A belt's front idler is carried by a sliding block, and this part guides the block. Heights are from the road wheels' axles, distances forward from the frame's front wall. The idler's axle is 193 mm up and 145 mm forward; it moves 30 mm back and 10 mm further forward. The block is 73.4 mm wide and 64 mm high, with a tongue on each side, 54 mm high, that spans 86 mm overall and ends 27 mm behind the axle with 7 mm corners. The guide sits between two plates 80 mm apart, which cover its sides up to a height of 167 mm and at that height end 87 mm forward, and on an arm's head at 138 mm. A 24 mm nut and 50 mm washers go in from the side, within 55 mm of the wall. The belt presses the block down with up to 1.6 kN; a rod takes the pull along the track. Gritty water; 40 a year.

Four-sided guidance from one piece suggests a box tube: 316, 80 × 100 × 3, sawn 159 mm long. Its 74 mm inside width leaves the block 0.3 mm a side. A bought tube may be about 1%, or 0.8 mm, out in width, which is more than the whole 0.6 mm of play, so a block of 73.4 mm may not go in, and in a wide tube it would be loose. The block's designer is therefore asked to leave the sides of its body at 75 mm, and to have both milled equally, before assembly, to 0.6 mm under its own tube's inside width, gauged at the narrowest place after welding. For tubes up to 0.8 mm out that makes 72.6 to 74.2 mm. Each block then stays with its guide, and a spare comes at 75 mm. The guide keeps the tube's width as bought, and is modelled at the nominal one.

Height is held by the tongues. They run in slots 54.6 mm high, milled 71 mm deep from the front end through both side walls; the slot's end stops the block 30 mm back. The tube ends 14 mm ahead of the axle, so even at 10 mm forward the axle is still inside it. The tongue then has 24 mm of straight edge in the slot, but the axle is only 4 mm from the slot's mouth, so the load rests on the front 3 × 4 = 12 mm and peaks at 2 × 1,600 / (2 × 3 × 12) = 44 MPa, well under 316's yield of about 200 MPa.

At the other end a notch 58 × 65 mm, starting at the plates' edge, passes the 50 mm washers and gives a spanner its way to the nut. All notches have 6 mm corners, for one cutter.

The model, in CadQuery:

```python
"""Idler guide. x along the track, the front toward -x and the frame's front wall at x = -213; z = 0 is the tube's mid-height, 188 above the road wheels' axles. Welded between the plates, it holds the slide on all four sides, so that the rod only pushes."""

import cadquery as cq

idler_at = (-358, 193)
frame_half = 43
plate_t = 3
frame_in = frame_half - plate_t
frame_top = [(-213, 241), (456, 207)]
ledge_v = 167
slide_travel = 30
tongue_h = 54
tongue_tail = 27
guide_play = 0.6                                        # of the tongues in their slots, and of the slide's body, which is milled to suit its own welded tube
guide_h, guide_t, guide_r, guide_floor_v, guide_y = 100, 3, 5, 138, -372
guide_window, notch_r = (58, 232), 6                    # length and top of the spanner's way to the tension nut


def box_tube(w, h, start, end, wall, r):
    """Box section along x, w along y and h along z."""
    plane = cq.Workplane("YZ", origin=(start, 0, 0))
    outer = plane.rect(w, h).extrude(end - start).edges("|X").fillet(r)
    bore = plane.rect(w - 2 * wall, h - 2 * wall).extrude(end - start).edges("|X").fillet(r - wall)
    return outer.cut(bore)


guide_v = guide_floor_v + guide_h / 2
guide_notches = [(guide_y, idler_at[0] + tongue_tail + slide_travel, *(idler_at[1] + way * (tongue_h + guide_play) / 2 for way in (-1, 1))),
                 (frame_top[0][0], frame_top[0][0] - guide_window[0], ledge_v, guide_window[1])]

guide = box_tube(2 * frame_in, guide_h, guide_y, frame_top[0][0], wall=guide_t, r=guide_r)
for mouth, end, low, high in guide_notches:
    notch = (
        cq.Workplane("XY")
        .box(2 * abs(end - mouth), 2 * frame_in, high - low)
        .edges("|Y").fillet(notch_r)
        .translate((mouth, 0, (low + high) / 2 - guide_v))
    )
    guide = guide.cut(notch)

result = guide
```
